- Cover above the spinning cutter of a robot mower; it moves up and down with the cutter. 60,000 a year.
- Datum: the cutter's axis and the blades' plane; z up.
- Blades sweep 100 mm radius at 2,800 rpm. Their disc rises to z = 13 in the middle.
- Above: the motor's cup, with its flat underside at z = 28. At 22 mm radius it has four M4 holes, at 45° and every 90°, and between them four M3 button heads.
- The foot of a rubber bellows, 2 mm thick and open inside 27.4 mm radius, must be sealed against that underside.
- The cutter's hub, 34 mm across, is already on the shaft when this part goes on from below.
- Room: 108 mm radius; the body's floor is at z = 31 at the top of travel.
- Thrown stones and wet clippings.

The blade tips strike stones at 29 m/s, so I want a tough shell without corners where wet grass packs. It is glass-filled nylon, injection moulded, with a 2 mm roof that slopes down to a skirt.

The skirt's foot lies 3 mm above the blades' plane and starts at 103.8 mm radius, nearly 4 mm outside their tips. Its outside is 106 mm, within the room. The bend between roof and skirt has a 2.5 mm radius inside.

In the middle a raised collar, out to 27 mm radius, stands on the cup. Beside it the roof is 1.5 mm lower, so the bellows' 2 mm foot is squeezed by a quarter, and tightening the screws harder can't crush it. The same four M4 screws thus hold shield and seal.

The 35.2 mm bore passes over the hub, and four 6.4 mm holes clear the M3 heads.

The part in build123d (millimetres):

```python
"""Shield. Rides over the disc, and clamps the bellows' foot against the cup."""

import math
from build123d import *

WALL = 2.5
DRAFT = 0.75
BLEND = WALL / 2
SHIELD_R, SHIELD_Z, CUP_Z = 106, 24.5, 28
MOTOR_SCREW_R = 22


def tan(degrees):
    return math.tan(math.radians(degrees))


def polar(r, degrees):
    return r * math.cos(math.radians(degrees)), r * math.sin(math.radians(degrees))


def peg(x, y, d, root, tip, draft=DRAFT):
    """A drafted boss or core pin that is d across at its tip."""
    return Solid.make_cone(d / 2 + abs(tip - root) * tan(draft), d / 2, abs(tip - root), Plane((x, y, root), z_dir=(0, 0, tip - root)))


def notches(solid, way=1):
    """The sharp inside edges of a solid; with way = -1, those that it leaves in what it is cut from."""
    sides = {}
    for face in solid.faces():
        for edge in face.edges():
            sides.setdefault(edge, []).append((face.normal_at(edge @ 0.5), edge % 0.5))
    return ShapeList(edge for edge, met in sides.items() if len(met) == 2 and way * met[0][0].cross(met[1][0]).dot(met[0][1]) < -0.6)


MOTOR_HOLES, MOTOR_FIXINGS = ([polar(MOTOR_SCREW_R, a) for a in range(first, 360, 90)] for first in (45, 0))  # M4 for the shield, M3 for the motor itself

top = SHIELD_Z + 2
with BuildPart() as shield:
    with BuildSketch(Plane.XZ):
        Polygon((17.6, SHIELD_Z), (80, SHIELD_Z), (SHIELD_R - 3, 11), (SHIELD_R - 2.2, 3), (SHIELD_R, 3), (SHIELD_R - 0.9, 12.2), (80.6, top), (27, top), (27, CUP_Z), (17.6, CUP_Z), align=None)
    revolve(axis=Axis.Z)
    fillet(notches(shield.part).sort_by(Axis.Z)[0], 2 * BLEND)
    with Locations(MOTOR_HOLES):
        Hole(2.2, 40)
    add([peg(x, y, 6.4, SHIELD_Z, CUP_Z) for x, y in MOTOR_FIXINGS], mode=Mode.SUBTRACT)

result = shield.part
```
